This pinion turns the suction frame of a glass lifter by driving a ring gear with 88 teeth, module 3, 20° pressure angle and 20 mm face, at 159 mm centre distance. It sits on the Ø25 shaft of a gear motor that gives 140 N·m, 200 at peak, through an 8 mm key whose top is 15.5 mm from the shaft's centre, and the motor's nose leaves 37 mm from the far face of the ring. That face lies on a plate that turns with the ring and reaches under the whole pinion. Tools reach it only from the side, it turns slowly in both directions with grease and some dust, and 150 are made a year.

Centre distance and module fix the count: 2 × 159 / 3 − 88 = 18 teeth. That is just enough to avoid undercut without profile shift.

At peak torque the tooth carries 200 / 0.027 = 7.4 kN. On an 18 mm face this is roughly 445 MPa at the root, so I choose 42CrMo4, hobbed and hardened. The face is 2 mm narrower than the ring's, so it stays inside it with 1 mm to spare at each side, and clears the plate by that 1 mm.

A 14 mm hub on the motor side gives the key more length and holds an M6 set screw that presses on the key's top and is reached from the side. The hub is Ø46, just under the 46.5 mm root circle, so the hob runs out freely over it. Total length is 32 mm, which leaves 4 mm to the motor's nose when the teeth sit centrally. About 7 mm of steel remains between keyway and tooth root.

The model, in CadQuery:

```python
"""Rotation pinion. Its toothed end is z = 0, 1 mm inside the ring's far face, and the motor lies toward +z."""

import math
import cadquery as cq

RING_MODULE = 3
RING_PINION_TEETH = 18
RING_T = 20
BACKLASH = 0.2
PINION_HUB, PINION_BORE, PINION_KEY = (46, 14), 25, (8, 15.5)  # of the rotation pinion; the width and top of its key to DIN 6885
SIDES = (-1, 1)


def sin(degrees):
    return math.sin(math.radians(degrees))


def cos(degrees):
    return math.cos(math.radians(degrees))


def polar(r, angle):
    return r * cos(angle), r * sin(angle)


def teeth(module, count):
    """Involute teeth, 20 degrees, with one tooth on +x."""
    pitch = module * count / 2
    base, root, tip = pitch * cos(20), pitch - 1.25 * module, pitch + module
    involute = lambda r: math.degrees(math.sqrt((r / base) ** 2 - 1) - math.acos(base / r))
    half = lambda r: 90 / count - math.degrees(BACKLASH / 2 / pitch) + involute(pitch) - involute(max(r, base))
    low = max(root, base)
    profile = cq.Workplane("XY").moveTo(*polar(root, -half(root)))
    for middle in (360 * k / count for k in range(count)):
        left, right = ([polar(r, middle + s * half(r)) for r in (root, low, (low + tip) / 2, tip)] for s in SIDES)
        if low > root:
            profile = profile.lineTo(*left[1])
        profile = (
            profile.threePointArc(left[2], left[3])
            .threePointArc(polar(tip, middle), right[3])
            .threePointArc(right[2], right[1])
        )
        if low > root:
            profile = profile.lineTo(*right[0])
        profile = profile.threePointArc(
            polar(root, middle + 180 / count), polar(root, middle + 360 / count - half(root))
        )
    return profile.close()


PINION_FACE = RING_T - 2

(d, hub), (key, key_top) = PINION_HUB, PINION_KEY
cross_hole = cq.Workplane("YZ", origin=(0, 0, PINION_FACE + hub / 2)).circle(6 / 2).extrude(d / 2)
keyway = cq.Workplane("XY").box(key_top + 0.3, key, PINION_FACE + hub, centered=(False, True, False))

gear = (
    teeth(RING_MODULE, RING_PINION_TEETH)
    .extrude(PINION_FACE)
    .union(cq.Workplane("XY", origin=(0, 0, PINION_FACE)).circle(d / 2).extrude(hub))
    .cut(cross_hole)
    .cut(cq.Workplane("XY").circle(PINION_BORE / 2).extrude(PINION_FACE + hub))
    .cut(keyway)
)

result = gear
```
